An upright steel nozzle for concrete must come off its robot arm quickly for cleaning and go back in the same place. Design the piece that stays on the nozzle and meets the arm.

The arm ends in a flat upright plate, 50 mm wide and 160 high; its middle is the datum. It has four countersunk holes for M8 screws, 14 mm either side and 62 above and below the middle. The screws enter from the arm's side and stand 10 mm out of the plate. The nozzle is a tube of mild steel, 45 mm across. Its axis stands 32.5 mm in front of the plate.

The concrete hose leaves the nozzle's end fitting 285 mm above the middle and can pull there with 1,230 N in any direction. Wet concrete and rinse water are everywhere. 300 needed each year.

Between the arm's plate and the tube there are 32.5 − 22.5 = 10 mm, which a flat plate fills. It is laser cut from 10 mm mild steel S235, welded to the tube and painted with it.

At 50 × 160 mm it matches the arm's plate, bears on its whole face and gives the tube a long line to be welded along. Four M8 threads go right through. The screws end flush with the back, and at 14 mm from the middle the round tube has already curved 5 mm away from them. The threads' inner edges are only 10 mm from the middle, where the groove beside the tube is 2.3 mm deep, and a weld there would run into them. So the tube is welded on both sides along the middle 100 mm only, which ends 8 mm short of the threads.

A forward pull of 1,230 N at 285 mm makes 350 N m. The upper and lower screws are 124 mm apart, so each of a pair takes 350 / 0.124 / 2 = 1.4 kN. The pull itself adds 0.3 kN, and 1.7 kN is little for an M8 in 10 mm of thread. On two welds 100 mm long with a throat of 3 mm, the 350 N m put 350,000 / (2 × 3 × 100² / 6) = 35 MPa, which is little too.

The part in build123d (millimetres):

```python
"""Nozzle saddle, drawn lying flat: the origin is the middle of the face that meets the arm's plate, y is up on the robot and z points to the tube."""

from dataclasses import dataclass, replace
from functools import cache
from build123d import *

DRILL_POINT = 0.3
PITCH = {3: 0.5, 4: 0.7, 5: 0.8, 6: 1, 8: 1.25, 10: 1.5, 12: 1.75, 16: 2, 20: 2.5, 24: 3}
CLEARANCE = {3: 3.4, 4: 4.5, 5: 5.5, 6: 6.6, 8: 9, 10: 11, 12: 13.5, 16: 17.5, 20: 22, 24: 26}
SUNK_HEAD = 2.24
WAYS = {"+x": Vector(1, 0, 0), "-x": Vector(-1, 0, 0), "+y": Vector(0, 1, 0), "-y": Vector(0, -1, 0), "+z": Vector(0, 0, 1), "-z": Vector(0, 0, -1)}
PLANES = {"x": Plane.YZ, "y": Plane.XZ, "z": Plane.XY}
CUT = Mode.SUBTRACT


def on(way, x=0, y=0, z=0):
    """A place whose z axis points that way."""
    return Plane((x, y, z), x_dir=(0, 1, 0) if way[1] == "x" else (1, 0, 0), z_dir=WAYS[way]).location


def mirrored(half):
    """The corners of one side, and those of the other side in return."""
    return [*half, *[(u, -v, *r) for u, v, *r in reversed(half) if v]]


@dataclass(frozen=True)
class Drilled:
    """A drilled hole; it may be reamed to d, tapped or countersunk."""
    at: Location  # its mouth; the hole goes toward -z
    d: float
    depth: float
    tap: float = 0
    tap_depth: float = 0
    pitch: float = 0
    reamed: bool = False
    sink: float = 0


def tapped(at, d, depth, pitch=0):
    pitch = pitch or PITCH[d]
    return Drilled(at, round(d - pitch + 0.01, 1), depth + 2.5 * pitch, d, depth, pitch)


def seen_from(place, holes):
    """The holes in the coordinates of a piece that stands at that place."""
    return [replace(h, at=place.inverse() * h.at) for h in holes]


@dataclass(frozen=True)
class Screws:
    """A pattern of screws. at: the joint face, z toward the heads; grip: what lies under the heads."""
    at: Location
    points: list
    d: int
    grip: float
    length: int
    kind: str = "Screw"

    @property
    def places(self):
        return [self.at * Pos(u, v, self.grip) for u, v in self.points]

    @property
    def clear(self):
        return [Drilled(at, CLEARANCE[self.d], self.grip + 0.5, sink=round(SUNK_HEAD * self.d, 2) * (self.kind == "Sunk screw")) for at in self.places]

    @property
    def tapped(self):
        return [tapped(self.at * Pos(u, v), self.d, self.length - self.grip + 2 * PITCH[self.d]) for u, v in self.points]


STEM_END = 325
CLAMP_PLATE = (50, 160, 10)
SADDLE_SCREWS = Screws(on("-x", STEM_END + CLAMP_PLATE[2]), mirrored([(-14, 62), (14, 62)]), 8, CLAMP_PLATE[2], 20, "Sunk screw")


def outline(corners):
    """A polygon; a corner's third number rounds it."""
    area = sum(a[0] * b[1] - b[0] * a[1] for a, b in zip(corners, [*corners[1:], corners[0]]))
    with BuildSketch() as sketch:
        Polygon(*[c[:2] for c in (corners if area > 0 else corners[::-1])], align=None)
        for u, v, *radius in corners:
            if radius:
                fillet(sketch.vertices().sort_by_distance((u, v, 0))[0], radius[0])
    return sketch.sketch


def rect(u0, u1, v0, v1, radius=0):
    return outline([(u, v, *[radius] * bool(radius)) for u, v in ((u0, v0), (u1, v0), (u1, v1), (u0, v1))])


def oblong(width, height, radius=0, at=(0, 0)):
    return rect(at[0] - width / 2, at[0] + width / 2, at[1] - height / 2, at[1] + height / 2, radius)


def laid(sketch, axis, level):
    """The sketch on the plane across that axis: it reads (y, z) across x, (x, z) across y and (x, y) across z."""
    return Pos(WAYS["+" + axis] * level) * (PLANES[axis] * sketch)


def pad(sketch, axis, start, end, mode=Mode.ADD, edge=0):
    """Extrudes the sketch from start to end; edge rounds the rim at the end."""
    way = WAYS["+" + axis] * (1 if end > start else -1)
    solid = extrude(laid(sketch, axis, start), abs(end - start), dir=way, mode=Mode.PRIVATE if edge else mode)
    if edge:
        solid = Part([s.fillet(edge, s.faces().sort_by(Axis((0, 0, 0), way))[-1].edges()) for s in solid.solids()])
        if mode != Mode.PRIVATE:
            add(solid, mode=mode)
    return solid


@cache
def hole_shape(d, depth, tap, tap_depth, sink):
    mouth = max(d, tap) / 2
    wall = [(sink / 2, 0), (mouth, mouth - sink / 2)] if sink else [(mouth, 0)]
    thread = [(mouth, -tap_depth), (d / 2, -tap_depth)] if tap else []
    corners = [(0, 0), *wall, *thread, (d / 2, -depth), (0, -depth - DRILL_POINT * d)]
    return Solid.revolve(Face(Wire.make_polygon([(r, 0, z) for r, z in corners])), 360, Axis.Z)


def drill(holes):
    add([h.at * hole_shape(h.d, h.depth, h.tap, h.tap_depth, h.sink) for h in holes], mode=CUT)


SADDLE_AT = on("+x", STEM_END + CLAMP_PLATE[2])
SADDLE_HOLES = seen_from(SADDLE_AT, SADDLE_SCREWS.tapped)

with BuildPart() as p:
    pad(oblong(*CLAMP_PLATE[:2], 3), "z", 0, CLAMP_PLATE[2])
    drill(SADDLE_HOLES)

result = p.part
```
